- Carries the bell and centres the propeller of a small outer-rotor motor, at up to 100,800 rpm unloaded.
- Datum: the motor's mounting face; positive heights point to the propeller.
- Bearings with 2.00 mm bores lie at 0 to 2.5 and 7.2 to 9.7 mm. Their inner rings are 2.9 mm outside.
- The bell's hub has a 2.00 mm bore from 10.0 to 12.8 mm and must not slip.
- The propeller has a 1.5 mm bore and is 3.5 mm thick, on top of the hub. Its own screws drive it.
- Below the face, a 0.3 mm washer and a size 1.2 E-clip, 0.3 mm thick, retain the rotor. The deck gives a 3.8 mm hole, 2 mm deep.
- Thrust is 2 N toward the deck. 12,000 a year.

Three fits lie on one axis, so the shaft is turned in one piece from 420 stainless, then hardened and ground.

The 1.99 mm journal slides through both bearings. Above it a 2.02 mm seat presses into the bell. The 1.48 mm stub centres the propeller and is 3.2 mm long, so it ends below the hub's outer face.

A collar fills the 0.3 mm between the upper bearing face and the bell. It stops the bell when pressed on and passes thrust to the inner ring. At 2.8 mm across it stays off the outer parts of the bearing. The pressure is only 2 / 3.0 = 0.7 MPa.

At the other end, a groove 1.2 mm in diameter and 0.4 wide starts just below the washer. With a 0.3 mm clip, end play is about 0.1 mm. A 0.6 mm land remains beyond it, and the shaft ends 1.3 mm into the deck's hole.

CAD program (OpenSCAD, mm):

```openscad
// Motor shaft.

$fn = 96;

BASE_H = 9.7;
SHIM_D = 2.8;
SHIM_T = 0.3;
COLLAR_T = 0.3;  // of the shaft: the bell is pressed against it, and so stays clear of the upper bearing
BELL_ROOF_Z = BASE_H + COLLAR_T;
MOTOR_H = 12.8;
SHAFT_D = 1.99;  // slides in the bearings
SHAFT_SEAT_D = 2.02;  // is pressed into the bell
SHAFT_TAIL = 1.3;
STUB_D = 1.48;
STUB_L = 3.2;
GROOVE_D = 1.2;  // to JIS B 2805 for the E-clip
GROOVE_W = 0.4;
LEAD_IN = 0.15;

GROOVE_Z = -SHIM_T - GROOVE_W;

module motor_shaft() {
    journal = SHAFT_D / 2;
    seat = SHAFT_SEAT_D / 2;
    stub = STUB_D / 2;
    groove = GROOVE_D / 2;
    tip = MOTOR_H + STUB_L;

    rotate_extrude()
        polygon([
            [0, -SHAFT_TAIL],
            [journal - LEAD_IN, -SHAFT_TAIL],
            [journal, LEAD_IN - SHAFT_TAIL],
            [journal, GROOVE_Z],
            [groove, GROOVE_Z],
            [groove, -SHIM_T],
            [journal, -SHIM_T],
            [journal, BASE_H],
            [SHIM_D / 2, BASE_H],
            [SHIM_D / 2, BELL_ROOF_Z],
            [seat, BELL_ROOF_Z],
            [seat, MOTOR_H - seat + stub],
            [stub, MOTOR_H],
            [stub, tip - LEAD_IN],
            [stub - LEAD_IN, tip],
            [0, tip]
        ]);
}

motor_shaft();
```
